- One of two screws that pull a sliding bar forward to tighten the drive chains of a pipe crawler.
- Datum: the axis of the fixed front bar. Its bronze nut, Tr16 x 4, reaches from 16 mm ahead of the axis to 10 mm behind.
- A ring on the screw's rear end pulls the sliding bar. The ring's front face works from 40 to 104 mm behind the datum.
- The ring is 14 mm long, with an M10 thread and a 3 mm cross hole 8 mm from its front face.
- A separate collar, bore 16 mm and 4.5 mm thick, sits behind the head.
- Side plates stand 29 mm from the screw's axis and reach 25 mm ahead of the datum. A 27 mm spanner must turn clear of them.
- Pull: 4 kN, estimated.
- Wet, dirty work; 400 a year.

The rear end decides the material. Behind the trapezoidal thread the screw drops to M10, with a 7.75 mm relief where the pull is 4,000 / 47 = 85 MPa. If the section at the 3 mm pin hole took the whole pull, it would see about 144 MPa. 42CrMo4 leaves a wide margin for a screw that is overtightened in the field.

The screw is turned from bar, the hexagon is milled, and it is zinc plated against rain.

From the head's shoulder to the ring it measures 167 mm. With the chain slack, the hexagon then starts 65 mm ahead of the datum, 40 mm past the plates, so the spanner swings freely. The thread runs from 20 to 167 mm, which covers the nut over the whole travel. The collar's seat is 16.05 mm, a press fit. The hexagon is 16 mm high.

CAD program (build123d, mm):

```python
"""Tension screw.

z = 0 is the head's shoulder, and z runs back to the ring. With the chain slack, the fixed bar's axis lies at z = 63.
"""

import math
from build123d import *

EDGE = 0.5  # chamfer on turned edges
PITCH = {4: 0.7, 5: 0.8, 6: 1, 8: 1.25, 10: 1.5, 12: 1.75, 20: 2.5}  # ISO metric coarse
RELIEF_W = 2.5  # where a thread meets a shoulder
TENSION_D, TENSION_PITCH = 16, 4  # Tr 16 x 4
TENSION_FLATS = 27
TENSION_HEAD = 16
TENSION_LAND = 2
TENSION_SHANK, TENSION_RELIEF, TENSION_LENGTH = 15, 5, 167
COLLAR_T = 4.5
STOP_L = 14
STOP_THREAD = 10
STOP_PIN = 3
STOP_PIN_AT = 8


def stepped(start, *steps, bore=False, ends=(EDGE, EDGE)):
    """(radius, z) points of a turned contour. A step is (diameter, z at its end), with a third size for the chamfer of its free edge at the next step."""
    way, points, z = -1 if bore else 1, [], start
    for k, (d, to, *_) in enumerate(steps):
        r, sides = d / 2, []
        for other, end in ((k - 1, ends[0]), (k + 1, ends[1])):
            if 0 <= other < len(steps):
                rise = way * (d - steps[other][0]) / 2
                sides.append(max(0, min((*steps[min(k, other)][2:], EDGE)[0], rise)))
            else:
                sides.append(end)
        points += [(r - way * sides[0], z), (r, z + sides[0]), (r, to - sides[1]), (r - way * sides[1], to)]
        z = to
    return [p for k, p in enumerate(points) if not k or math.dist(p, points[k - 1]) > 1e-6]


def section(outside, inside=None):
    """The half section of a turned piece, between its two contours."""
    inside = inside or [(0, outside[0][1]), (0, outside[-1][1])]
    points = [*outside, *reversed(inside)]
    with BuildSketch(Plane.XZ) as sketch:
        Polygon(*[p for k, p in enumerate(points) if math.dist(p, points[k - 1]) > 1e-6], align=None)
    return sketch.sketch


def relief_d(d):
    return d - 1.5 * PITCH[d]


def helical_groove(crest, root, pitch, root_w, angle, start, end, through, left=False):
    """The groove of a worm, screw or nut from start to end; it passes +x at z = through."""
    top = crest / 2 + math.copysign(0.3, crest - root)
    top_w = root_w + 2 * abs(top - root / 2) * math.tan(math.radians(angle / 2))
    form = [(root / 2, -root_w / 2), (top, -top_w / 2), (top, top_w / 2), (root / 2, root_w / 2)]
    rails = [Edge.make_helix(pitch, pitch / 2, r, (0, 0, z), lefthand=left) for r, z in form]
    walls = [Face.make_surface_from_curves(a, b) for a, b in zip(rails, [*rails[1:], rails[0]])]
    lid = Face(Wire.make_polygon([(r, 0, z) for r, z in form]))
    first, last = math.floor((start - top_w / 2 - through) / pitch), math.ceil((end + top_w / 2 - through) / pitch)
    halves = [Pos(0, 0, through + k * pitch / 2) * Rot(0, 0, 180 * (k % 2)) for k in range(2 * first, 2 * last + 1)]
    return Solid(Shell([half * wall for half in halves[:-1] for wall in walls] + [halves[0] * lid, halves[-1] * lid]))


def thread_chamfer(form):
    return abs(form[0] - form[1]) / 2 + 0.1


def threaded(form):
    """A length of worm or screw, chamfered to the root at both ends."""
    with BuildPart() as screw:
        revolve(section(stepped(form[5], (form[0], form[6]), ends=(thread_chamfer(form),) * 2)), Axis.Z)
        add(helical_groove(*form), mode=Mode.SUBTRACT, clean=False)
    return screw.part


def trapezoid(d, pitch, start, end, through, nut=False):
    """An ISO 2904 thread, as helical_groove takes it."""
    root_w = round(pitch / 2 - (pitch / 2 + 0.5) * math.tan(math.radians(15)) + 0.1, 2)
    return (*((d - pitch, d + 0.5) if nut else (d, d - pitch - 0.5)), pitch, root_w, 30, start, end, through)


TENSION_THREAD = trapezoid(TENSION_D, TENSION_PITCH, TENSION_SHANK + TENSION_RELIEF, TENSION_LENGTH, TENSION_LENGTH)
TENSION_CORNERS = TENSION_FLATS / math.cos(math.radians(30))
TENSION_TOP = -TENSION_LAND - TENSION_HEAD
TENSION_HEAD_END = [(TENSION_FLATS / 2 - 0.5, TENSION_TOP), (TENSION_CORNERS / 2 + 0.1, TENSION_TOP + 1.6), (TENSION_CORNERS / 2 + 0.1, -TENSION_LAND),
                    *stepped(-TENSION_LAND, (TENSION_FLATS - 0.5, 0), (TENSION_D + 0.05, COLLAR_T + 1), (TENSION_D, TENSION_SHANK), (TENSION_THREAD[1] - 0.2, TENSION_THREAD[5]), ends=(0, 0))]
TENSION_TIP = stepped(TENSION_LENGTH, (relief_d(STOP_THREAD), TENSION_LENGTH + RELIEF_W, 0), (STOP_THREAD, TENSION_LENGTH + STOP_L - 0.5), ends=(0, 1))

with BuildPart() as screw:
    revolve(section(TENSION_HEAD_END), Axis.Z)
    with BuildSketch(Plane.XY.offset(-TENSION_LAND)):
        Circle(TENSION_FLATS)
        RegularPolygon(TENSION_FLATS / 2, 6, major_radius=False, mode=Mode.SUBTRACT)
    extrude(amount=-TENSION_HEAD, mode=Mode.SUBTRACT)
    revolve(section(TENSION_TIP), Axis.Z)
    with Locations(Plane.XZ), Locations((0, TENSION_LENGTH + STOP_PIN_AT)):
        Hole(STOP_PIN / 2)
    add(threaded(TENSION_THREAD))

result = screw.part
```
